This is the front end of an outer-rotor motor: it joins the magnet drum to the shaft and carries a crank pin. All depths run back from its front face, on the motor's axis.
- Drum: steel, 132 mm outside, 124 mm bore; its end lies at 10 mm. Magnets start at 21 mm.
- Shaft flange: 58 mm across, from 8 to 16 mm deep, with five M5 threads on a 24 mm radius, the first 36° from the crank pin. A 25 mm pilot stands 7.5 mm forward of it.
- A crank plate lies on the front face, under the same five screws.
- Crank pin: M12 stud, 48 mm off the axis, reaching 16 mm deep. Its thread starts 2.5 mm deep, after a relief.
- Fixed windings begin at 17 mm.
- Torque 40 N m. The pin takes up to 2,300 N, 52 mm in front of the face.
- Warm in use, indoors; 600 a year.

The bell must centre the drum on the shaft and hold an M12 stud, all within 17 mm of depth. I make it 16 mm deep overall.

A rim 10 mm thick seats on the drum's end, and a 6 mm spigot goes into its bore. The spigot is 124.09 mm, so it is a press fit. Aluminium grows more than steel, so the joint tightens as the motor warms. At the back a 59 mm recess takes the shaft's flange, and a 25 mm bore fits the pilot. That leaves 8 mm of metal under the five screws.

The stud's hole is tapped through the full 16 mm. The stud's thread fills 13.5 mm of that, 1.1 times its diameter. Elsewhere five cast pockets, on a 46 mm radius, reduce the thickness from 16 to 8 mm, so the casting has fewer heavy places; the stud's side stays solid.

It is sand cast in A356, heat treated to T6 for the sake of the stud's thread, then turned on both sides so that spigot and bore run true, and drilled. The outer edge has a 6 mm radius. The face also has a shallow ring groove.

CAD program (CadQuery, mm):

```python
"""Bell. z runs forward along the motor's axis: the front face lies at z = 115, the back at z = 99."""

import math
import cadquery as cq

CLEAR = {3: 3.4, 4: 4.5, 5: 5.5, 6: 6.6, 8: 9, 10: 11}
STOCK = 2


def polar(r, angle):
    return r * math.cos(math.radians(angle)), r * math.sin(math.radians(angle))


CRANK = 48
MOTOR_D = 132
DRUM_END = 105
DRUM_BORE = 124
BELL_Z, BELL_FACE, BELL_ROUND, BELL_RING, RING_DEPTH = 99, 115, 6, 82, 1
BELL_POCKETS, POCKET_D, POCKET_DEPTH = [polar(46, 60 * k) for k in range(1, 6)], 20, 8
SHAFT_D = 25
HEAD_D = 58
HEAD_T = 8
HEAD_TOP = BELL_Z + HEAD_T
PLATE_SCREWS = [polar(24, 36 + 72 * k) for k in range(5)]

BELL_GRIP = DRUM_BORE + 0.09  # pressed into the drum's ground bore


def bell_profile():
    """The outside from the back to the face, and the inside the same way."""
    r, g, b, h = MOTOR_D / 2, BELL_GRIP / 2, SHAFT_D / 2, HEAD_D / 2 + 0.5
    outside = [(g - 0.5, BELL_Z), (g, BELL_Z + 1), (g, DRUM_END), (r, DRUM_END), (r, BELL_FACE)]
    inside = [(h, BELL_Z), (h, HEAD_TOP), (b + 0.8, HEAD_TOP), (b, HEAD_TOP + 0.8), (b, BELL_FACE)]
    return outside, inside


def bell_pockets():
    """Cast hollows in the back; they start at the casting's face. The crank pin's side stays full."""
    depth = POCKET_DEPTH + STOCK
    return (
        cq.Workplane("XY", origin=(0, 0, BELL_Z - STOCK))
        .pushPoints(BELL_POCKETS)
        .circle(POCKET_D / 2 + 0.5)
        .extrude(depth, taper=math.degrees(math.atan(1.5 / depth)))
        .faces(">Z")
        .edges()
        .fillet(3)
    )


(outside, inside), pockets = bell_profile(), bell_pockets()
ring = (
    cq.Workplane("XZ")
    .polyline([
        (BELL_RING / 2 - RING_DEPTH, BELL_FACE),
        (BELL_RING / 2, BELL_FACE - RING_DEPTH),
        (BELL_RING / 2 + RING_DEPTH, BELL_FACE),
    ])
    .close()
    .revolve(360, (0, 0, 0), (0, 1, 0))
)
bell = (
    cq.Workplane("XZ")
    .polyline(outside + inside[::-1])
    .close()
    .revolve(360, (0, 0, 0), (0, 1, 0))
    .faces(">Z")
    .edges(cq.selectors.RadiusNthSelector(-1))
    .fillet(BELL_ROUND)
    .cut(ring)
    .cut(pockets)
    .copyWorkplane(cq.Workplane("XY", origin=(0, 0, BELL_FACE)))
    .pushPoints(PLATE_SCREWS)
    .hole(CLEAR[5])
    .pushPoints([(CRANK, 0)])
    .hole(12)
)

result = bell
```
